Between a small motor and the next reduction in a robot sweeper's gearbox sits a free-running compound gear, 200,000 a year. It turns on a fixed 2 mm steel pin between two faces 8 mm apart; the lower face is zero. An acetal 10-tooth motor pinion (module 0.5, 20 degrees, shift +0.3) lies 12.95 mm away, at heights 4.2 to 8.2 mm, and must be geared down 4.2 to 1. The gear then drives an acetal 42-tooth wheel (shift -0.3), also 12.95 mm away, at 0.9 to 3.4 mm, again by 4.2 to 1. That wheel's hub, 3.6 mm across, rises beside our gear. Speed is about 2,300 rpm. With the motor stalled at 3.7 mN m, the output teeth see about 5.3 N. The box is greased and closed.

Two steps of 4.2 to 1 fix the teeth: a 42-tooth wheel for the motor pinion and a 10-tooth pinion for the next wheel, moulded as one piece so that they cannot slip on each other. Both mates are acetal, so this gear is PA6; unlike plastics wear less on each other.

The pinion is 4.5 mm long and the wheel 2.5 mm thick, which covers both mates with room for end play. A shift of +0.3 thickens the pinion's roots and leaves about 0.95 mm between root and bore. At 5.3 N over 2.5 mm of face, with a form factor of 0.3, its teeth see 14 MPa. The wheel's shift of -0.3 keeps its tip radius to 10.85 mm, so it passes the neighbour's hub by 0.3 mm.

The wheel is dished to a 1.2 mm web, which keeps its section even as it cools. The bore is 2.15 mm, and the whole gear is 7.6 mm long.

The model, in build123d:

```python
"""First gear."""

import math
from build123d import *

WALL = 1.2
FINE_DRAFT = 0.6  # the hub above the pinion; the bore is straight
LEAD = 0.3  # slope of the dish's sides; the bore's own lead-in is 0.2
SHAFT_D = 2
RUN_PLAY = 0.15
RUN_D = SHAFT_D + RUN_PLAY
MODULE = 0.5
PINION_TEETH = 10
WHEEL_TEETH = 42
PRESSURE_ANGLE = 20
SHIFT = 0.3
THINNING = 0.05
WHEEL_T, PINION_T, HUB_D = 2.5, 4.5, 5


def polar(radius, angle, about=(0, 0)):
    return about[0] + radius * math.cos(math.radians(angle)), about[1] + radius * math.sin(math.radians(angle))


def lean(height, angle=FINE_DRAFT):
    return abs(height) * math.tan(math.radians(angle))


def prism(sketch, z0, z1, taper=0, mode=Mode.ADD):
    """Extrudes a sketch from z0 to z1, up or down, its sides leaning in by the taper."""
    solids = [Solid.extrude(Pos(0, 0, z0) * face, (0, 0, z1 - z0)) for face in sketch.faces()]
    if taper:
        neutral = Plane((0, 0, z0), z_dir=(0, 0, z1 - z0))
        solids = [s.draft([f for f in s.faces() if abs(f.normal_at().Z) < 0.5], neutral, taper) for s in solids]
    add(solids, mode=mode)


def turned(points, places=((0, 0),), mode=Mode.ADD):
    """Revolves a section of (radius, z) about an upright axis at each place."""
    solid = Solid.revolve(Face(Wire.make_polygon([(r, 0, z) for r, z in points])), 360, Axis.Z)
    add([Pos(*at) * solid for at in places], mode=mode)


def post(places, d, tip, root, taper=FINE_DRAFT, mode=Mode.ADD):
    """A round boss, or a core, that is d across at its tip and widens toward its root."""
    turned([(0, tip), (d / 2, tip), (d / 2 + lean(root - tip, taper), root), (0, root)], places, mode)


def bore(places, d, mouth, end, taper=0, lead=LEAD):
    """A hole with a lead-in at its mouth."""
    inward = math.copysign(lead, end - mouth)
    turned([(0, mouth), (d / 2 + lead, mouth), (d / 2, mouth + inward), (d / 2 - lean(end - mouth, taper), end), (0, end)], places, Mode.SUBTRACT)


def flank(module, teeth, shift, thinning, most_d=math.inf):
    """Root, start of the involute, its middle and the tip, each as radius and half the tooth's angle."""
    alpha, pitch_r = math.radians(PRESSURE_ANGLE), module * teeth / 2
    base_r, root_r = pitch_r * math.cos(alpha), pitch_r - module * (1.25 - shift)
    tip_r = min(pitch_r + module * min(1 + shift, 1.2), most_d / 2)
    half = (module * (math.pi / 2 + 2 * shift * math.tan(alpha)) - thinning) / (2 * pitch_r) + math.tan(alpha) - alpha
    start = max(base_r, root_r)
    radii = [root_r, start, (2 * start + tip_r) / 3, tip_r]
    rolls = [math.acos(min(base_r / r, 1)) for r in radii]
    return [(r, math.degrees(half - math.tan(a) + a)) for r, a in zip(radii, rolls)]


def gear_outline(teeth, shift, most_d=math.inf):
    root, start, middle, tip = flank(MODULE, teeth, shift, THINNING, most_d)
    edges = []
    for k in range(teeth):
        at = lambda point, side: Vector(polar(point[0], 360 * k / teeth + side * point[1]))
        for side in (-1, 1):
            edges.append(Edge.make_three_point_arc(at(start, side), at(middle, side), at(tip, side)))
            if start[0] > root[0]:
                edges.append(Edge.make_line(at(root, side), at(start, side)))
        edges.append(Edge.make_line(at(tip, -1), at(tip, 1)))
        edges.append(Edge.make_line(at(root, 1), polar(root[0], 360 * (k + 1) / teeth - root[1])))
    return Face(Wire(edges))


def spur_wheel(z):
    """A 42-tooth wheel, dished between hub and rim."""
    prism(gear_outline(WHEEL_TEETH, -SHIFT), z, z + WHEEL_T)
    rim = MODULE * WHEEL_TEETH / 2 - 2.2
    turned([(HUB_D / 2, z + WHEEL_T), (HUB_D / 2 + LEAD, z + WALL), (rim - LEAD, z + WALL), (rim, z + WHEEL_T)], mode=Mode.SUBTRACT)


top = PINION_T + WHEEL_T + 0.6
with BuildPart() as gear:
    prism(gear_outline(PINION_TEETH, SHIFT), 0, PINION_T)
    spur_wheel(PINION_T)
    post([(0, 0)], HUB_D - 0.6, top, PINION_T)
    bore([(0, 0)], RUN_D, 0, top, lead=0.2)

result = gear.part
```
